On the ball feeder's shaft two soft wheels sit side by side in the middle, and something must keep them there. That is this part, one on each side, two a year.

The shaft is a 12.7 mm hexagon. The side plates' inner faces are 160 mm apart, and the ball bearings in them end flush with those faces. Each wheel is 25.4 mm wide. The part fills the room between a wheel and a bearing, and it may touch only the bearing's inner ring, which is 19 mm across. The shaft turns at up to 2,500 rpm. The wheels take their torque from the hexagon themselves, so the only load is light end thrust.

The length follows from the stack: 80 − 25.4 = 54.6 mm. That is 273 whole layers of 0.2 mm, so the print comes out to length without trimming.

There is no torque to carry, only light thrust, so a printed PETG sleeve is enough and weighs less than a turned one. A hexagonal bore of 12.9 mm slides over the 12.7 mm bar and turns with it, so nothing rubs at 2,500 rpm.

The outside is 18 mm, which stays inside the 19 mm inner ring. The wall is then 2.5 mm at the flats and still 1.5 mm at the hexagon's corners. It prints upright, so both end faces are square to the bore. A brim holds the tall, narrow piece to the bed.

The model, in FreeCAD:

```python
"""Feeder spacer."""

import math

import FreeCAD as App
import Part
from FreeCAD import Vector


def polar(r, angle, centre=(0, 0)):
    return centre[0] + r * math.cos(math.radians(angle)), centre[1] + r * math.sin(math.radians(angle))


def circle_of(r, count, start=0, centre=(0, 0)):
    return [polar(r, start + 360 * k / count, centre) for k in range(count)]


HEX_PRINTED = 12.9
FEEDER_W = 160


def hexagon(flats):
    points = [Vector(x, y, 0) for x, y in circle_of(flats / math.sqrt(3), 6)]
    return Part.Face(Part.makePolygon(points + points[:1]))


def hex_spacer(length, d=18):
    bore = hexagon(HEX_PRINTED).extrude(Vector(0, 0, length))
    return Part.makeCylinder(d / 2, length).cut(bore)


FEED_WHEEL_W = 25.4


def make_feeder_spacer():
    return hex_spacer(FEEDER_W / 2 - FEED_WHEEL_W)


result = make_feeder_spacer()
Part.show(result)
```
